Two of these ornamental rings go on every weather vane, so we need 800 a year. One sits below a hollow globe and one above it, on a 20 mm drawn mast.

The lower ring rests on the mast's cast foot, which is 23 mm across, and must hide the joint where the mast enters it. The globe then rests on that ring. The upper ring lies on top of the globe. The globe's poles are flat for about 28 mm across, with a 20.5 mm hole, and their sheet is 1 mm thick. Both rings should be the same part, simply turned over.

They are dropped over the mast's top on the roof, by hand. The only steady load is the globe's 50 g or so. Weather: sun, rain and frost.

With so little load, looks and a quick machining job decide. I turn the ring from 6061 bar and enamel it; a casting would still need its bore and ends machined.

The outside has two beads over a height of 12 mm. The wider one ends in a 26 mm face, which stays on the globe's 28 mm flat. The narrower one ends in a 24 mm face, so it overhangs the 23 mm foot by half a millimetre all round and hides the joint. Turned over, the same ring puts its wide face on the globe from above.

Both beads are shallow arcs of 4.5 mm radius, which a narrow tool can reach from outside. The bore is 20.5 mm, so it slides over the mast with 0.5 mm of play. Nothing fastens the ring. It stays captive on the mast, but can rattle a little.

The part in CadQuery (millimetres):

```python
"""Globe collar."""

import cadquery as cq

PLAY = 0.5  # of all that slides over the mast
MIDDLE_D = 20
COLLAR_H, COLLAR_WIDE_R, COLLAR_NARROW_R, BEAD_R = 12, 13, 12, 4.5


def globe_collar_section():
    """Two beads; the wider one lies against the globe, at z = 0."""
    bore_r, middle = (MIDDLE_D + PLAY) / 2, COLLAR_H / 2
    return (
        cq.Workplane("XZ")
        .moveTo(COLLAR_WIDE_R, 0)
        .radiusArc((COLLAR_WIDE_R, middle), -BEAD_R)
        .lineTo(COLLAR_NARROW_R, middle + 1)
        .radiusArc((COLLAR_NARROW_R, COLLAR_H), -BEAD_R)
        .lineTo(bore_r, COLLAR_H)
        .lineTo(bore_r, 0)
        .close()
    )


section = globe_collar_section()

result = section.revolve(360, (0, 0, 0), (0, 1, 0))
```
